Under the head of an M10 clamp bolt we need electrical insulation that still carries the full bolt load. The bolt holds a choke's core together and may touch the frame only at its nut.

On the head's side lies a steel washer, 20 mm outside and 10.5 mm inside. On the other side is a steel plate with a 13.5 mm hole, in which an insulating tube of 13 mm outside diameter ends just below the surface. The bolt is tightened to 25 Nm, which pulls about 12.5 kN, and has to stay tight for years at up to 120 °C. Voltage across the part is below 50 V. There is free space around it. 12,000 a year.

The load passes only where both steel faces overlap: from the plate's 13.5 mm hole out to the steel washer's 20 mm rim. That ring has 171 mm², so 12.5 kN presses with 73 MPa. A thermoplastic would creep under that at 120 °C. Glass-polyester laminate, GPO-3, is a thermoset that bears such a pressure flatwise.

I take 1.5 mm sheet, ample for under 50 V, and punch it; at 12,000 a year the simple die soon pays. A laser would char the edges, and char conducts, just where the part has to insulate.

The bore is 10.5 mm. It fits the bolt closely and covers the end of the insulating tube, which keeps the shank clear of the plate's hole. The outside is 22 mm, 1 mm beyond the steel washer all round; even if that washer sits off centre by its play on the bolt, its edge can't reach the plate.

The part in OpenSCAD (millimetres):

```openscad
// Fibre washer.

$fn = 96;

// red glass-fibre laminate, class F: 73 MPa at the bolts' 25 Nm
fibre_d = 22;
fibre_bore = 10.5;
fibre_t = 1.5;

eps = 0.01;

difference() {
    cylinder(d = fibre_d, h = fibre_t);
    translate([0, 0, -eps])
        cylinder(d = fibre_bore, h = fibre_t + 2 * eps);
}
```
